A square table, 162 mm wide, carries a bone specimen and its load cell, and three equal beams side by side bear it on four posts. The posts are 54 mm square: the middle beam rests on two of them, 54 mm to each side of its centre, and the outer beams on one each at the centre, with a 54 mm wide angle on both sides of that post, screwed on from below with M5 on a 27 mm grid, as the table is from above. The test load is 1,400 N up or down, at the table's centre; fluids may drip through, and the yearly need is 450.

Three beams under a 162 mm table are 54 mm wide each, and close the top completely. Two slots in each wide face, on a 27 mm grid, then meet both the table's screws and those of the angles, so I take slotted 6063 profile of 54 x 27 mm and saw it to 162 mm. No hole is drilled, and all three are the same.

Laid flat, 27 mm is enough. Suppose the middle beam takes the whole 1,400 N. It is free for 54 mm between its posts, so it bends with 1,400 x 0.054 / 4 = 19 N m. Even if the slots left a fifth of a solid bar's stiffness against bending, that would be 14 MPa.

The middle beam has no angles of its own. The table, screwed to all three, holds it in place. The sawn ends are tumbled, because they lie open at the table's edge, where people handle the specimen.

CAD program (FreeCAD, mm):

```python
"""Stand beam, drawn on end: z runs along it from one sawn end, x across its 54 mm and y through its 27 mm. In the stand it lies flat, with y up."""

import FreeCAD as App
import Part
from FreeCAD import Vector

Z = Vector(0, 0, 1)

GRID = 27
POST = 2 * GRID
SLOT = [(3.1, 0), (3.1, 1.6), (6, 1.6), (6, 5), (3.2, 7.6)]  # half of a 6 mm T-slot: across and deep
CORE_HOLE, FLUTES, FLUTE = 5, (7.5, 11), 0.4  # fine grooves on both sides of each slot: how far out, and their depth
BEAM_L = 3 * POST


def turned_by(corners, angle):
    turn = App.Rotation(Z, angle)
    return [turn.multVec(Vector(u, v, 0)) for u, v in corners]


def profile_section(nx, ny):
    """A slotted profile of nx by ny cells: its outline and the centres of its core holes."""
    w, h, corners = nx * GRID / 2, ny * GRID / 2, []
    half_cell = [(u + s * FLUTE, FLUTE * (s == 0)) for u in FLUTES[::-1] for s in (1, 0, -1)] + SLOT
    for turn, half, out, cells in ((0, w, h, nx), (90, h, w, ny), (180, w, h, nx), (270, h, w, ny)):
        side = [(1 - half, -out)]
        for k in range(cells):
            middle = (k + 0.5) * GRID - half
            side += [(middle - u, v - out) for u, v in half_cell] + [(middle + u, v - out) for u, v in half_cell[::-1]]
        corners += turned_by(side + [(half - 1, -out)], turn)
    cores = [((i + 0.5) * GRID - w, (k + 0.5) * GRID - h) for i in range(nx) for k in range(ny)]
    return corners, cores


def profile(nx, ny, length):
    corners, cores = profile_section(nx, ny)
    bar = Part.Face(Part.makePolygon(corners + corners[:1])).extrude(Z * length)
    return bar.cut([Part.makeCylinder(CORE_HOLE / 2, length, Vector(x, y, 0)) for x, y in cores])


def make_stand_beam():
    return profile(2, 1, BEAM_L)


result = make_stand_beam()
Part.show(result)
```
